A spring-applied motor brake needs a fixed counter-face, against which a lined disc is pressed with 488 N over a ring from 60 to 75 mm diameter while it holds up to 5.8 N m on this side. Around the shaft's axis, the piece rests on the ends of three 7 mm posts on an 83 mm circle, 120° apart, each with an M4 screw through its middle, and a splined hub 47 mm across turns inside it. Neighbours leave a space 95 mm in diameter and 6 mm deep, screw heads included; the face must be flat, because the brake's air gap is only 0.2 mm, and 10,000 a year are required.

A plain ring is enough: 92 mm outside, 50 mm inside and 3.2 mm thick. The bore clears the hub by 1.5 mm and stays well inside the friction ring.

Between two posts the plate acts as a beam about 72 mm long and 21 mm wide with a third of the force on it. The bending moment is 163 × 72 / 8 = 1470 N mm over 35.8 mm³, or 41 MPa, which is low for S235.

The ring is blanked from plate and ground on both faces, for flatness.

Three 4.5 mm holes take the M4 screws. Only 2.25 mm of metal is left between hole and rim, less than the plate's thickness. A punch would bulge the edge, so the holes are drilled in a jig. Low button heads keep the screws within the depth allowed.

The model, in CadQuery:

```python
"""Fixed plate."""

import cadquery as cq

CLEAR = {3: 3.4, 4: 4.5, 5: 5.5}
BRAKE_D = 92
FIXED_PLATE_T = 3.2
FIXED_PLATE_BORE = 50
SPACER_PCD = 83
SPACER_ANGLES = (30, 150, 270)

plate = (
    cq.Workplane("XY")
    .circle(BRAKE_D / 2)
    .circle(FIXED_PLATE_BORE / 2)
    .extrude(FIXED_PLATE_T)
    .cut(
        cq.Workplane("XY")
        .polarArray(SPACER_PCD / 2, SPACER_ANGLES[0], 360, len(SPACER_ANGLES))
        .circle(CLEAR[4] / 2)
        .extrude(FIXED_PLATE_T)
    )
)

result = plate
```
